A ball head screws onto the moving plate of a camera slider. This piece joins the two.

- Datum: underside of the plate, which is 9.5 thick and threaded 3/8-16 UNC right through.
- The ball head has a flat base 29 across and a 3/8-16 UNC hole 9 deep. It must seat on the plate before the hole bottoms.
- The piece goes in from below and must not pull through upward.
- Below the plate there is a flat land 19.8 wide, and 5 mm of free height above the rail and its tripod screws.
- Load: 25 N, 60 mm off axis.
- Used outdoors; heads are changed often. Quantity: 100 a year.

Since heads come and go, the thread has to resist wear and rust, so I turn the stud from stainless steel 303, which also cuts well.

It stands 7 mm out of the plate. That leaves 2 mm at the bottom of the head's hole, so the head clamps on its base. The off-centre load is 25 × 60 = 1,500 N mm. Over the base's 14.5 mm radius this pulls with 103 N, or about 2 MPa in the thread. Size is therefore set by the standard thread, not by strength.

A flange 15 across and 3 thick stops the stud from below. It fits the 19.8 land and leaves 2 mm over the highest tripod screw. Above the flange a neck of 7.3, 2.5 long, lets the thread run out so that the flange seats flat. A slot 1.6 wide and 1.2 deep takes a screwdriver.

Screwing a head on turns the stud the way that backs it out downward. Left dry, it could drop until, after 2 / 1.59 = 1.3 turns, the flange touched the highest tripod screw. So I fit the stud with medium-strength thread locker on the 7 mm of thread inside the plate, in a grade that cures on stainless steel, and leave it a day to cure before a head goes on.

CAD program (CadQuery, mm):

```python
"""Head stud. z = 0 is the face that bears under the plate."""

import cadquery as cq

UNC_3_8 = 9.525
PLATE_T = 9.5
STUD_OUT, STUD_HEAD_D, STUD_HEAD_T, STUD_NECK_D, STUD_NECK_L = 7, 15, 3, 7.3, 2.5
SLOT_W, SLOT_DEPTH = 1.6, 1.2


def half_section(points):
    """The (diameter, z) half section of a round piece, to be revolved about Z."""
    return cq.Workplane("XZ").polyline([(d / 2, z) for d, z in points]).close()


# The thread inside the plate takes medium-strength thread locker, or screwing a head on would back the stud out
top, lead = PLATE_T + STUD_OUT, (UNC_3_8 - STUD_NECK_D) / 2
stud = half_section([(0, -STUD_HEAD_T), (STUD_HEAD_D, -STUD_HEAD_T), (STUD_HEAD_D, 0), (STUD_NECK_D, 0), (STUD_NECK_D, STUD_NECK_L),
                     (UNC_3_8, STUD_NECK_L), (UNC_3_8, top - lead), (STUD_NECK_D, top), (0, top)]).revolve(360, (0, 0), (0, 1))
slot = cq.Workplane("XY", origin=(0, 0, -STUD_HEAD_T)).box(STUD_HEAD_D, SLOT_W, SLOT_DEPTH, centered=(True, True, False))

result = stud.cut(slot)
```
